- One motor drives two wheels on the same side of a small robot, through two toothed belts. This pulley drives both belts.
- Shaft: 5.97 mm, standing 24 mm out of the gearhead's face, with a flat 0.5 mm deep from 8 mm outward.
- Belts: HTD, 5 mm pitch, 6 mm wide, centred 8.5 and 21.5 mm from the gearhead's face. Both turn 16-tooth pulleys at 1:1.
- Flanges on the wheels' pulleys guide the belts. The belts are endless and go on from the shaft's end, before the wheels' axles are pushed through their pulleys.
- Torque: 0.65 N m lasting, 0.9 N m peak, reversing.
- Screw heads reach 3.2 mm from the gearhead's face, and a wall stands 31.5 mm from it. Spacers all round leave a radius of 22 mm.
- It must come off with a hexagon key. Two a year.

The ratio fixes 16 teeth and a pitch radius of 12.7 mm, so the 0.9 N m peak pulls a belt with 71 N. Aluminium 6061 bears that easily. The blank is turned from both ends and the teeth are milled.

Two rings of teeth, each 7.5 mm wide, take the 6 mm belts. A rim 6 mm thick and 29 mm across lies between them. It keeps the belts apart, and it gives the M4 set screw a place where it cuts no tooth. The screw lands on the shaft's flat, 15 mm from the gearhead. The thread runs from the bore out to a radius of 9 mm; beyond that the hole opens to 4.2 mm.

The ends have no flanges. The wheels' pulleys guide the belts already, and an open end lets an endless belt slip on. The inner belt must also pass over the rim; it is slack enough for that until its wheel's axle is in. At 21 mm long, the pulley starts 4.5 mm from the gearhead, clear of the screw heads.

The model, in FreeCAD:

```python
"""Motor pulley. Two rings of teeth with a rim between them, which takes the set screw.
z = 0 is the end toward the gearhead, 4.5 mm from its face."""

import math
import FreeCAD as App
import Part
from FreeCAD import Vector

BORE = 6
EDGE = 0.4
BELT_PITCH = 5
TEETH = 16
PITCH_R = TEETH * BELT_PITCH / (2 * math.pi)
PULLEY_R = PITCH_R - 0.57
GROOVE_W, GROOVE_DEPTH, TIP_R = 3.3, 2.2, 0.3
TEETH_L, RIM_D, MID_RIM_T = 7.5, 29, 6
SET_D = 4
SET_CLEAR = 4.2
SET_THREAD_R = 9


def half_section(*points):
    """The section of a round piece, from (radius, z) corners."""
    corners = [Vector(r, 0, z) for r, z in points]
    return Part.Face(Part.makePolygon(corners + corners[:1]))


def bore_section(length, bore=BORE):
    """A reamed bore from z = 0 with a lead-in at both ends."""
    r = bore / 2
    return half_section((0, 0), (r + EDGE, 0), (r, EDGE), (r, length - EDGE), (r + EDGE, length), (0, length))


def polar(r, angle):
    return Vector(r * math.cos(angle), r * math.sin(angle), 0)


def pulley_teeth():
    half_w = GROOVE_W / 2
    bottom_x = PULLEY_R - GROOVE_DEPTH + half_w  # centre of the round groove bottom

    # centre of the tip rounding, and its direction from the pulley's axis
    tip_y = half_w + TIP_R
    tip_x = math.sqrt((PULLEY_R - TIP_R) ** 2 - tip_y ** 2)
    tip_angle = math.atan2(tip_y, tip_x)
    tip_mid = Vector(tip_x, tip_y, 0) + polar(TIP_R, (tip_angle - math.pi / 2) / 2)

    # one groove on +x and the tooth tip after it, counterclockwise
    start = polar(PULLEY_R, -tip_angle)
    end = polar(PULLEY_R, tip_angle)
    side_1 = Vector(tip_x, -half_w, 0)
    side_2 = Vector(bottom_x, -half_w, 0)
    side_3 = Vector(bottom_x, half_w, 0)
    side_4 = Vector(tip_x, half_w, 0)
    groove = [
        Part.Arc(start, Vector(tip_mid.x, -tip_mid.y, 0), side_1).toShape(),
        Part.LineSegment(side_1, side_2).toShape(),
        Part.Arc(side_2, Vector(PULLEY_R - GROOVE_DEPTH, 0, 0), side_3).toShape(),
        Part.LineSegment(side_3, side_4).toShape(),
        Part.Arc(side_4, tip_mid, end).toShape(),
        Part.Arc(end, polar(PULLEY_R, math.pi / TEETH),
                 polar(PULLEY_R, 2 * math.pi / TEETH - tip_angle)).toShape(),
    ]
    edges = [e.rotated(Vector(0, 0, 0), Vector(0, 0, 1), i * 360 / TEETH)
             for i in range(TEETH) for e in groove]
    return Part.Face(Part.Wire(edges))


length = 2 * TEETH_L + MID_RIM_T
pulley = pulley_teeth().extrude(Vector(0, 0, length))
rim = Part.makeCylinder(RIM_D / 2, MID_RIM_T, Vector(0, 0, TEETH_L))
pulley = pulley.fuse(rim).removeSplitter()
pulley = pulley.cut(bore_section(length).revolve(Vector(0, 0, 0), Vector(0, 0, 1), 360))

set_hole = Part.makeCylinder(SET_D / 2, RIM_D / 2, Vector(0, 0, length / 2), Vector(0, 1, 0))
set_clearance = Part.makeCylinder(SET_CLEAR / 2, RIM_D / 2 - SET_THREAD_R,
                                  Vector(0, SET_THREAD_R, length / 2), Vector(0, 1, 0))
pulley = pulley.cut(set_hole).cut(set_clearance)

result = pulley
Part.show(result)
```
